- Closes an opening in the roof of a busbar tap-off box, IP54. Live conductors lie below.
- Datum: middle of the opening, mm; x to the right, y to the back.
- Roof: 2 thick, opening 236 x 160. Screw points at (±130, ±40) and (0, 92), reached from outside, and at (0, −92), reached only from inside with the front cover off. At this last point the roof carries a threaded standoff that reaches 6 below it. All six screws are M6, with bonded seals under their heads.
- Foam between roof and plate must be held at 6 thick.
- The plate must be earthed through the standoffs. The roof is earthed, and bare of paint where they meet it.
- While the front cover is on, undoing the outside screws must neither free the plate nor let it drop into the box.
- Room under the roof: 149 to the right, 170 to the left, 125 forward, 115 back.
- The complete box is 2 kg over its 50 kg limit, so save weight.
- Load: its own weight and the foam's push. Yearly need: 1,000.

The plate lies under the roof, so it can't be lifted straight out through the opening. It measures 284 x 208 mm and overlaps the opening by 24 mm all round, which gives the foam a full frame to seal on.

It is a flat blank of 2 mm aluminium 5052, laser-cut and powder-coated. Steel of the same size would add 118 cm³ × (7.85 − 2.68) = 0.6 kg to a box that has none to spare.

Five holes of 8.7 mm take pressed-in threaded standoffs, 8 mm long, for the screws from outside. They pass through the 2 mm plate and meet the roof, so the foam stops at 6 mm however hard the screws are turned. They also earth the plate, so they are pressed into bare metal and their ends are kept free of paint.

The sixth hole, 6.6 mm at the front edge, takes a screw from inside. It runs into the roof's own standoff, which holds the foam at 6 mm there and meets the plate on a spot masked from the paint. With the other five out, that screw still holds the plate, and it can be reached only once the cover is off.

The part in build123d (millimetres):

```python
"""Top plate."""

from build123d import *

BODY_T = 2
FLANGE = (284, 208)
FLANGE_SCREWS = [(u, v) for u in (-130, 130) for v in (-40, 40)] + [(0, 92)]
FLANGE_KEEPER = (0, -92)  # this screw goes in from inside, so the top plate can't drop while the cover is on
CLEAR = {4: 4.5, 5: 5.5, 6: 6.6, 8: 9, 10: 11}
CLINCH = {5: 6.4, 6: 8.7}
FRONT = (0, -1, 0)
UP = (0, 0, 1)
RIGHT = (1, 0, 0)


def on(point, way=FRONT, turn=0):
    """A place at point whose z axis runs along way."""
    return Plane(point, x_dir=UP if way[0] else RIGHT, z_dir=way).location * Rot(Z=turn)


def holes(points, d, way=UP, reach=12):
    """Holes in the part being built, to both sides of each point."""
    with Locations([on(p, way) for p in points]):
        Cylinder(d / 2, 2 * reach, mode=Mode.SUBTRACT)


with BuildPart() as plate:
    with BuildSketch():
        RectangleRounded(*FLANGE, 6)
    extrude(amount=BODY_T)
    holes(FLANGE_SCREWS, CLINCH[6])
    holes([FLANGE_KEEPER], CLEAR[6])

result = plate.part
```
